A motor below a vacuum chamber swings a shutter inside it. This part carries the turning shaft through the base plate without letting air in.

Heights are from the plate's top, on the shaft's axis.

- The plate is 20 mm thick, with a 24.25 mm hole. A groove in its top holds a 27 x 2 mm O-ring and reaches out to 32.4 mm diameter.
- The shaft is 7.96 mm thick. A clip on it rests on the bearing at +8 mm, and its coupling's nose, 10.5 mm across, bears from below at -38 mm.
- The motor's mount has a 22.05 mm bore and slides on from below, up to -25 mm. Its M5 set screw presses at -29.8 mm. It must come off with the vacuum seals untouched.
- The shutter weighs under 50 g and reaches 96 mm out. It turns at up to 180°/s.
- Inside is 1e-5 mbar, outside is air.
- The nearest neighbour in the chamber is 28 mm from the axis.
- 60 a year.

The housing guides the shaft, seals it and carries the motor. It is turned from 304 and polished, as its top lies in the vacuum.

A 688 bearing sits at each end, 41 mm apart between centres, which holds the light, overhung shutter steady. Between them two 8 x 1.5 mm O-rings run on the shaft, one behind the other. Their grooves are 10.35 mm across, which leaves 1.2 mm for a 1.5 mm cord, a squeeze of 20 %. Greased, they seal and still turn.

The 36 mm flange covers the plate's O-ring. The stem has an M24 x 1.5 thread, and a nut 5 mm thick fits between the plate's underside and the motor's mount.

Below the nut the stem drops to 21.95 mm, and the mount slides on there. Neither nut nor seals move when it comes off. Two flats, 19 mm apart, take a spanner while the nut is tightened, and then the mount's set screw. They are cut as pockets 6 mm high, so the screw's tip also keeps the motor from dropping.

CAD program (OpenSCAD, mm):

```openscad
// Shutter housing.

$fn = 96;

PRESS = 0.01;  // a bearing's seat is so much under its ring
POST_D = 8;
HOUSING_D = 36;
HOUSING_H = 8;
HOUSING_THREAD = 24;
HOUSING_STEM = 38;
SHAFT_SEAL = [8, 1.5];
SHAFT_SEALS = [10, 16];  // from the stem's end
HOUSING_BORE = 13;
SEAL_LAND = [6 - HOUSING_STEM, 2];
HOUSING_SPIGOT = [21.95, 13];
HOUSING_FLATS = [19, 6, 8.2];

// Revolves a profile of [diameter, z] about z.
module turned(profile) {
    rotate_extrude()
        polygon([for (p = profile) [p[0] / 2, p[1]]]);
}

height = HOUSING_H;

root = POST_D + 2 * 0.8 * SHAFT_SEAL[1] - 0.05;
width = 2;
seat = 16 - PRESS;
flats = HOUSING_FLATS[0];
flat_w = HOUSING_FLATS[1];
flat_up = HOUSING_FLATS[2];
spigot = HOUSING_SPIGOT[0];
start = HOUSING_SPIGOT[1] - HOUSING_STEM;

module housing() {
    difference() {
        turned([
            [seat, -HOUSING_STEM],
            [spigot, -HOUSING_STEM],
            [spigot, start],
            [HOUSING_THREAD, start + 1],
            [HOUSING_THREAD, 0],
            [HOUSING_D, 0],
            [HOUSING_D, HOUSING_H - 1],
            [HOUSING_D - 2, HOUSING_H],
            [seat, height],
            [seat, height - 5],
            [HOUSING_BORE, height - 5],
            [HOUSING_BORE, SEAL_LAND[1]],
            [POST_D + 0.2, SEAL_LAND[1]],
            [POST_D + 0.2, SEAL_LAND[0]],
            [HOUSING_BORE, SEAL_LAND[0]],
            [HOUSING_BORE, 5 - HOUSING_STEM],
            [seat, 5 - HOUSING_STEM]
        ]);

        for (z = SHAFT_SEALS)
            translate([0, 0, z - HOUSING_STEM - width / 2])
                cylinder(d = root, h = width);

        // for a spanner, then for the motor mount's set screw
        for (side = [-1, 1])
            translate([side * (flats + 4) / 2, 0, flat_up - HOUSING_STEM])
                cube([4, spigot, flat_w], center = true);
    }
}

housing();
```
